A 24 V power supply lies on the floor of a cooking machine, under parts that may drip. Keep the drips off it without stifling it.

The supply is 124 mm wide, 225 long and 41 high. Take its middle and its base as datum, with y toward its terminals. Its fan and vents are in the top, the 60 mm fan centred at y -74.5 and the vents from y -25 to 75, and cables leave its terminals at the +y end. Each side has M4 threads at y ±75, 12.5 mm up. At the other end a wall stands 3.3 mm away up to 25 mm above the base, and 4.5 mm away higher up. A heater's shield passes about 67 mm above the base over the supply's long edges. There is no load beyond its own weight. One per machine, 400 a year.

Drips fall from above, so a roof on four tabs is enough, and its edges can stay open for air. I bend it from 0.8 mm 5052 aluminium; it carries nothing and no food touches it.

The roof's underside is 50 mm up, which leaves 9 mm of air over the fan. It is 142.4 mm wide, so drips fall about 9 mm clear of the supply on both sides. The heater's shield falls outward, to about 62.5 mm over the roof's long edges, and the roof's top, at 50.8 mm, stays about 12 mm below it there.

Four tabs 20 mm wide hang from the long edges, 145.6 mm over their outsides, and end about 4 mm above the floor, so water leaves them below the vents. Their 4.5 mm holes use the supply's own side threads. Each tab needs a 10 mm spacer against the supply and an M4 x 16 screw, which grips 16 - 10 - 0.8 = 5.2 mm of thread.

The roof overhangs the terminals by 11.5 mm. At the other end it overhangs by 1.5, which leaves only 3 mm to the wall at the roof's height, so most of the fan's air must pass the long edges.

That is why the cover has tabs and not full sides. Full sides against the supply would close the gap along both long edges, so fan and vents would share one slot of 124 x 9 mm, or 1116 mm2, and the supply would breathe its own warm air again. The tabs stand 10 mm off, and air passes behind them too. The fan so has 68.5 mm of open edge on each side, 2 x 68.5 x 9 = 1233 mm2 for itself, and the vents have the rest of the edges and the terminal end.

A V-shaped rib across the roof, from y -44 to -26, parts the fan's air from the vents'. It is 8 mm deep and fills all but 1 mm of the 9 mm gap; a little warm air can still pass under it and round its ends. I bend it into the roof itself: a strip cut and bent out of the roof would leave a slot for drips, and a separate one would have to be fixed. The rib's trough is open at both ends, and drains clear of the supply.

The model, in build123d:

```python
"""Supply cover."""

from math import atan2, degrees, dist
from build123d import *

LIGHT = 0.8
CLEAR = {3: 3.4, 4: 4.5, 5: 5.5, 6: 6.6, 8: 9}  # clearance holes by thread
SUPPLY = (225, 124, 41)
SUPPLY_SIDES, COVER_YS, COVER_AIR = [(s * SUPPLY[1] / 2, y, 12.5) for s in (-1, 1) for y in (-75, 75)], (-114, 124), 9
COVER_SPACER, COVER_TAB, COVER_RIB = 10, 20, (-44, -26)  # spacers' length, tabs' width, the rib's edges between fan and vents
X = Vector(1, 0, 0)
Y = Vector(0, 1, 0)


def at(point, way, x=None):
    """A place whose z points that way."""
    return Plane(point, x_dir=x or (Y if abs(Vector(way).X) > 0.9 else X), z_dir=way).location


def holes(d, way, points, length=5):
    with Locations(*[at(p, way) for p in points]):
        Cylinder(d / 2, length, mode=Mode.SUBTRACT)


def wall(plane, t, *corners, mode=Mode.ADD):
    with BuildSketch(plane) as outline:
        Polygon(*corners, align=None)
    extrude(outline.sketch, amount=t, dir=plane.z_dir, mode=mode)


def box(x0, x1, y0, y1):
    return (x0, y0), (x1, y0), (x1, y1), (x0, y1)


def fold(plane, a, b, angle, t, r=None):
    """Bends the sheet to the left of its edge a-b, toward the plane's z if positive, and gives the plane beyond the bend."""
    edge = plane.location * Location((*a, 0), (0, 0, degrees(atan2(b[1] - a[1], b[0] - a[0]))))
    centre = t + (r or t) if angle > 0 else -(r or t)
    line = edge * Pos(0, 0, centre)
    with BuildSketch(Plane(edge * Rot(90, 0, 0))) as section:
        Rectangle(dist(a, b), t, align=Align.MIN)
    revolve(section.sketch, Axis(line.position, line.x_axis.direction * (1 if angle > 0 else -1)), abs(angle))
    return Plane(line * Rot(angle, 0, 0) * Pos(0, 0, -centre))


def flange(plane, a, b, angle, t, length, r=None, mitres=(0, 0)):
    leg, wide = fold(plane, a, b, angle, t, r), dist(a, b)
    wall(leg, t, (0, 0), (wide, 0), (wide - mitres[1] * length, length), (mitres[0] * length, length))
    return leg


x, high = SUPPLY[1] / 2 + COVER_SPACER - LIGHT, SUPPLY[2] + COVER_AIR
roof, (y0, y1), (rib0, rib1) = Plane.XY.offset(high), COVER_YS, COVER_RIB
slope = (rib1 - rib0) * 0.5**0.5 - 3 * LIGHT  # the flat of each side of the rib, between its bends
with BuildPart() as cover:
    wall(roof, LIGHT, *box(0, x, y0, rib0))
    wall(roof, LIGHT, *box(0, x, rib1, y1))
    side = fold(roof, (x, rib1), (0, rib1), -45, LIGHT)  # the rib parts the fan's air from the vents'
    wall(side, LIGHT, *box(0, x, 0, slope))
    side = fold(side, (0, slope), (x, slope), 90, LIGHT)
    wall(side, LIGHT, *box(0, x, 0, slope))
    fold(side, (0, slope), (x, slope), -45, LIGHT)
    for _, y, _ in SUPPLY_SIDES[2:]:  # tabs, which leave the long edges open for air
        flange(roof, (x, y + COVER_TAB / 2), (x, y - COVER_TAB / 2), -90, LIGHT, high - 5)
    holes(CLEAR[4], X, SUPPLY_SIDES[2:], 3 * COVER_SPACER)  # long enough to reach the tabs
    mirror(about=Plane.YZ)

result = cover.part
```
